A pneumatic gripper lifts connecting rods out of cartons by their 22 mm eye: two identical fingers enter it shut, up to 2 mm off centre, then spread and push outward with 66 N each. Every finger sits on a flat jaw face 28 mm wide, with two M3 threads 21 mm apart that lie 4.75 mm from the gripper's mid-plane when shut, and each jaw then moves 5 mm outward. The eye is up to 25 mm thick, at least 10 mm must stay free between rod and jaws, and the fingers rub on bare steel rods all day; the yearly need is 3,000.

Shut, both fingers together must fit the eye across their corners. Each blade is 8.5 thick and 8 wide at its end, and stands 0.5 off the mid-plane, with its outer edges rounded to 1, so the pair measures 2×(√(8² + 3²) + 1) = 19.1 mm at the tips and 19.9 near the foot, in the 22 eye. A 3 mm chamfer on the outer face and rounded corners at the tip guide it in when the rod lies off centre.

The blade stands 43 mm beyond a 4 mm foot, which leaves 18 mm for the free space and the chamfered tip once it is through a 25 mm eye.

With 66 N at the tip, 47 mm from the jaw, the foot's screws hold 66×47/4.25 = 730 N together. The foot between screw and blade, counted 7.5 wide without its rounded edge, then sees 365×5.5/(7.5×4²/6) = 100 MPa. Stress is thus no issue, but wear is: the fingers are milled from pre-hardened 42CrMo4 flat bar. The foot's inner corners have a radius of 2.6.

A flat face in a round eye bears only on its two long edges, and sharp ones would score the eye and soon wear. Both long outer edges of the blade thus have a radius of 1 mm, on which the eye rests. The same radius runs on along the front edge of the foot, where it stays 0.5 mm clear of the screws' heads.

CAD program (FreeCAD, mm):

```python
"""Finger."""

import FreeCAD as App
import Part
from FreeCAD import Vector

CLEARANCE = {3: 3.4, 4: 4.5, 5: 5.5, 6: 6.6, 8: 9, 10: 11, 12: 13.5}
JAW_END = 410
FINGER_END = 457
FINGER_THICK = 8.5
FINGER_LEAD = 3
FINGER_EDGE = 1  # radius of the blade's long outer edges, which bear in the eye
FINGER = [(0, -14), (4, -14), (4, -5), (FINGER_END - JAW_END, -4), (FINGER_END - JAW_END, 4), (4, 5), (4, 14), (0, 14)]
FINGER_HOLES = [(FINGER_THICK / 2, -10.5), (FINGER_THICK / 2, 10.5)]


def slab(points, direction):
    """Extrudes a closed outline along a vector."""
    return Part.Face(Part.makePolygon(points + points[:1])).extrude(direction)


def corner_edges(shape, x, z):
    """The edges along Y at x and at z on both sides."""
    return [e for e in shape.Edges
            if abs(e.CenterOfMass.x - x) < 1e-4 and abs(abs(e.CenterOfMass.z) - z) < 1e-4]


tip = FINGER_END - JAW_END
finger = slab([Vector(x, 0, z) for x, z in FINGER], Vector(0, FINGER_THICK, 0))

# The blade's roots and the corners of its tip
finger = finger.makeFillet(2.6, corner_edges(finger, 4, 5))
finger = finger.makeFillet(2, corner_edges(finger, tip, 4))

# The two longest edges of the outer face; the radius runs on along the foot's front edge
outer = [e for e in finger.Edges if abs(e.CenterOfMass.y - FINGER_THICK) < 1e-4]
finger = finger.makeFillet(FINGER_EDGE, sorted(outer, key=lambda e: e.Length)[-2:])

# The chamfer's cut reaches 1 past the faces, clear of the rounded edges
lead = slab([
    Vector(tip - FINGER_LEAD - 1, FINGER_THICK + 1, -5),
    Vector(tip + 1, FINGER_THICK - FINGER_LEAD - 1, -5),
    Vector(tip + 1, FINGER_THICK + 1, -5),
], Vector(0, 0, 10))
finger = finger.cut(lead)

for y, z in FINGER_HOLES:
    finger = finger.cut(Part.makeCylinder(CLEARANCE[3] / 2, 4, Vector(0, y, z), Vector(1, 0, 0)))

result = finger
Part.show(result)
```
